A pneumatic piston is to be split across its middle into two identical pieces. Design that piece; the joint plane is the datum.

- Bore of the barrel: 63 mm. Rod: 13.97 mm.
- The outer face, at 16.4 mm, meets a 28 mm spacer. The stack is clamped with up to 24.7 kN.
- Shared across the joint: a ring magnet, 55 x 43 x 5; a guide band, 62.8 x 59 x 7.8; and an O-ring, 14 x 2, on the rod. The brittle magnet must not be clamped.
- Each piece carries one lip seal, 63 x 53 x 7, open outwards.
- Only the guide band and the seals may touch the barrel.
- At each stop, the outer face lands on pads between 40 and 52 mm diameter.
- Pressure peaks at 20 bar; temperature runs from -20 to +80 °C.
- 40,000 pieces a year.

The piece is round throughout, so it is turned from 6061-T6 bar. Bore, band seat and seal groove are cut in one chucking to keep them concentric. The magnet groove is then cut in the joint face.

Two grooves 2.65 mm deep give the 5 mm magnet 5.3 mm of room, so metal clamps on metal. Each half also forms 4 mm of the 59 mm band seat, which shuts the magnet in. A 2 mm chamfer at the bore makes half of the O-ring's V.

The lands are 62.2 mm across and stand 0.4 mm from the barrel. The band has only 0.1 mm of play, so it touches first.

The seal groove is 53 mm at its root and 7.5 mm wide, with about 3 mm of metal between it and the magnet. The pads end at 52 mm, inside that root, so landing loads go into solid metal instead of the groove's outer lip.

CAD program (CadQuery, mm):

```python
"""Piston half."""

import cadquery as cq

BORE = 63
STROKE = 100
TRAVEL = STROKE + 0.2  # from buffer to buffer, which give 0.6 each at 6 bar: ISO 15552 allows 0 to 2 over the stroke, and nothing under it
LENGTH = 121 + STROKE  # between the mounting faces
EDGE = 0.3  # broken edges
LEAD = 0.5  # lead-in of seats and shaft ends
CAP_L = 34.5
SPIGOT_L = 8
INNER_FACE = CAP_L + SPIGOT_L
BUFFER_PROUD = 1.5
LANDING = INNER_FACE + BUFFER_PROUD
PISTON_L = LENGTH - 2 * LANDING - TRAVEL
HALF_L = PISTON_L / 2
PISTON_D, PISTON_BORE = 62.2, 14
RING_VEE = 2
MAGNET_D, MAGNET_BORE, MAGNET_L = 55, 43, 5
MAGNET_ROOM_D, MAGNET_ROOM_BORE, MAGNET_ROOM_L = MAGNET_D + 0.4, MAGNET_BORE - 0.4, MAGNET_L + 0.3  # shut in under the wear band's seat; the halves clamp each other, not the magnet
BAND_BORE = 59
BAND_L = 8
SEAL_GROOVE_D, SEAL_GROOVE_Z, SEAL_GROOVE_W = 53, 5.7, 7.5

PISTON_RIM = [(BAND_BORE / 2 - EDGE, 0), (BAND_BORE / 2, EDGE), (BAND_BORE / 2, BAND_L / 2), (PISTON_D / 2 - EDGE, BAND_L / 2), (PISTON_D / 2, BAND_L / 2 + EDGE),
              (PISTON_D / 2, HALF_L - LEAD), (PISTON_D / 2 - LEAD, HALF_L)]

r = PISTON_BORE / 2
half = (
    cq.Workplane("XZ")
    .polyline([(r + RING_VEE, 0), *PISTON_RIM, (r + LEAD, HALF_L), (r, HALF_L - LEAD), (r, RING_VEE)])
    .close()
    .revolve(360, (0, 0, 0), (0, 1, 0))
)
seal_groove = (
    cq.Workplane("XY", origin=(0, 0, SEAL_GROOVE_Z))
    .circle(BORE / 2)
    .circle(SEAL_GROOVE_D / 2)
    .extrude(SEAL_GROOVE_W)
)
magnet_room = (
    cq.Workplane("XY")
    .circle(MAGNET_ROOM_D / 2)
    .circle(MAGNET_ROOM_BORE / 2)
    .extrude(MAGNET_ROOM_L / 2)
)

result = half.cut(seal_groove).cut(magnet_room)
```
